Through the middle of a robot joint run the wires, inside a motor shaft that spins at 2,020 rpm. This part shields them, and carries the output's angle to an encoder at the far end. Heights are from the joint's output seam.

- Output flange, which turns slowly: bore 23 mm, from −5 to 2 mm. The part must turn with it without slip.
- Motor shaft: bore 24 mm, from 2.8 to 134.6 mm. It must never be touched.
- Encoder hub: bore 22.05 mm, from 137.1 to 145.1 mm, held by an M2 set screw at 139.1 mm. It must come off again after tightening.
- Wires: a 6.5 mm bundle that twists one turn each way and bends out at the flange's end.
- Side load at the encoder: 5 N at most.
- 8,000 a year.

Between the 24 mm spinning bore and the 6.5 mm bundle there is 8.75 mm all round. A thicker tube would fit too, but a thin one leaves the wires more room to twist. It is 22 mm outside, which leaves 1 mm all round, and 19 mm inside. Held at one end, with 5 N at the other 143 mm away, it bends 0.014 mm.

A press fit carries the encoder's small torque without screws. The seat is 23.06 mm in the flange's 23 mm bore, and 0.5 mm larger in radius than the rest, so that the long tube slides through freely before it bites. A 28 mm collar stops it on the flange's face.

The wires would chafe on a sharp mouth, so the bore opens there with a 3 mm radius.

At the encoder's end a flat 0.4 mm deep and 4 mm long takes the set screw. Its burr stays below the round surface, and the hub can be drawn off.

It is turned from drawn 6061-T6 tube, 151.3 mm long overall, and the flat is milled.

CAD program (FreeCAD, mm):

```python
"""Large wire tube. Keeps the wires off the motor shaft, and brings the output's angle back to the encoder, which rides on its end."""

import math

import FreeCAD as App
import Part
from FreeCAD import Vector

PILOT = 5
CORD_ROOM = 1.2
WAVE_GAP = 0.8
SPACER_H = 2.2
BRAKE_PLATE_T = 1
ENCODER_H = 7  # the output encoder's case, from the wire plate to its underside
HUB_SCREW_Z = 2
TUBE_STEP, TUBE_LIP, TUBE_BELL, TUBE_FLAT, TUBE_FLAT_W = 0.5, 3, 3, 0.4, 4  # of the wire tube
BOARD_T = 1.6
STANDOFF = 20


class Size:
    """One size of joint module. Its z runs from the output seam to the lid, and its x to the side port."""

    def __init__(s, spline_z, stack_z, stack, coil, bearing_w, tube_r, tube_bore, snap, tube_press):
        s.tube_r, s.tube_bore, s.tube_press = tube_r, tube_bore, tube_press
        s.stack_top = stack_z + stack
        s.room_z = s.stack_top + coil + 2  # underside of the rear wall, and the height of the motor's leads
        s.front_z = spline_z - CORD_ROOM - bearing_w  # front bearing: it floats on a wave washer
        s.bearing_z = s.room_z + 1.3 + snap[0]  # rear bearing: it locates the shaft both ways
        s.bearing_top = s.bearing_z + bearing_w
        s.star_z = s.bearing_top + SPACER_H + BRAKE_PLATE_T
        s.board_z = s.star_z + 7.5
        s.board_top = s.board_z + BOARD_T
        s.plate_z = s.board_top + STANDOFF
        s.hub_foot, s.tube_end = s.plate_z - ENCODER_H - 4, s.plate_z - 3  # the output encoder's hub


LARGE = Size(
    spline_z=11,
    stack_z=60.5, stack=38, coil=5.5,
    bearing_w=7, tube_r=11, tube_bore=19,
    snap=(1.5, 2.3, 0.6), tube_press=0.06)


def wire_tube_section(s):
    bore, lip, seat, floor = s.tube_bore / 2, -PILOT - 1.2, s.tube_r + TUBE_STEP + s.tube_press / 2, s.front_z - WAVE_GAP
    lip_r, edge = s.tube_r + TUBE_LIP, 0.3
    outline = Part.makePolygon([Vector(r, 0, z) for r, z in (
        (bore + TUBE_BELL, lip),
        (lip_r - edge, lip), (lip_r, lip + edge),
        (lip_r, -PILOT), (seat, -PILOT), (seat, floor - 0.6),
        (s.tube_r, floor),
        (s.tube_r, s.tube_end - edge), (s.tube_r - edge, s.tube_end),
        (bore + edge, s.tube_end), (bore, s.tube_end - edge),
        (bore, lip + TUBE_BELL))])
    k = TUBE_BELL * (1 - math.sqrt(0.5))
    bell = Part.Arc(Vector(bore, 0, lip + TUBE_BELL), Vector(bore + k, 0, lip + k), Vector(bore + TUBE_BELL, 0, lip))
    return Part.Face(Part.Wire(outline.Edges + [bell.toShape()]))


s = LARGE

tube = wire_tube_section(s).revolve(Vector(0, 0, 0), Vector(0, 0, 1), 360)
flat = Part.makeBox(2, s.tube_r, TUBE_FLAT_W,  # flat for the hub's set screw
                    Vector(s.tube_r - TUBE_FLAT, -s.tube_r / 2, s.hub_foot + HUB_SCREW_Z - TUBE_FLAT_W / 2))

result = tube.cut(flat)
Part.show(result)
```
